Water and nitrogen connect to a vacuum pump at a 2 mm steel plate on the rear edge of its base. A screw holds the plate at one end; this part ties the other end to the base.

Datum: x forward from the plate's inner face, y from the cabinet's centre line, z up from the base's underside; mm.

- The port plate ends at y 95 and reaches from z -33 to 9.5. Its lower edge is bent forward into a lip that reaches x 10. The tie stays on it permanently.
- The 10 mm base has an M4 thread at x 15, y 82, open downward. The screw is M4 x 8, like the plate's other one, and is driven from below.
- The base has a cut-out up to y 69. In it runs an exhaust pipe, 25.4 across at y 53, which sways with the pump.
- Loads come only from hoses and from spanners on the fittings.
- Make 1,500 a year.

The tie has to reach from an upright plate to a thread 15 mm away under the base, so a small flat tab does the job. It is laser-cut from 3 mm mild steel, welded edge-on to the port plate, and powder-coated with it. The weld runs along the tab's underside only, because the base's edge fills the corner above.

It is 25 mm long: 15 mm from the plate to the screw, and 10 mm beyond. That puts the screw's 8 mm head 11 mm clear of the upright plate, and a screwdriver with a 6 mm shank passes the plate's lip with 2 mm to spare. The width of 20 mm gives the weld its length and leaves 7.7 mm of metal on each side of the 4.5 mm hole. It also keeps the tab on solid base, 6.3 mm from the exhaust pipe.

At 3 mm thick, the tab leaves 5 mm of the M4 x 8 screw in the base, which is seven turns.

CAD program (build123d, mm):

```python
"""Port plate tab. Origin: its screw hole, on the face under the base; x runs back toward the plate, opposite to the brief's x."""

from build123d import *

Z = Vector(0, 0, 1)
ORIGIN = (0, 0, 0)
CUT = Mode.SUBTRACT
CLEAR = {3: 3.4, 4: 4.5, 5: 5.5, 6: 6.6, 8: 9}  # clearance holes
BASE_L = 698
END_X = BASE_L / 2
TAB, TAB_SCREW = (25, 20, 3), (END_X - 15, 82)  # holds the port plate's other end


def facing(at, way=Z, across=None):
    """The place at a point, with its z along a way."""
    return Location(Plane(origin=at, x_dir=across, z_dir=way))


def about(middle, size):
    return middle - size / 2, middle + size / 2


def block(xs, ys, zs, r=0, along="z", mode=Mode.ADD):
    """A pad or pocket between limits, its corners rounded about one axis."""
    plane, us, vs, ws = {"x": (Plane.YZ, ys, zs, xs), "y": (Plane.ZX, zs, xs, ys), "z": (Plane.XY, xs, ys, zs)}[along]
    with BuildSketch(plane.offset(min(ws)), mode=Mode.PRIVATE) as outline:
        with Locations((sum(us) / 2, sum(vs) / 2)):
            Rectangle(abs(us[1] - us[0]), abs(vs[1] - vs[0]))
        if r:
            fillet(outline.vertices(), r)
    extrude(outline.sketch, abs(ws[1] - ws[0]), dir=plane.z_dir, mode=mode)


def rod(d, length, places=(ORIGIN,), way=Z, mode=Mode.ADD):
    with Locations(*[facing(p, way) for p in places]):
        Cylinder(d / 2, length, align=(Align.CENTER, Align.CENTER, Align.MIN), mode=mode)


def drill(d, depth, places=(ORIGIN,), way=Z):
    rod(d, depth, places, way, CUT)


reach = END_X - TAB_SCREW[0]
with BuildPart() as tab:
    block((reach - TAB[0], reach), about(0, TAB[1]), (-TAB[2], 0))
    drill(CLEAR[4], TAB[2], way=-Z)

result = tab.part
```
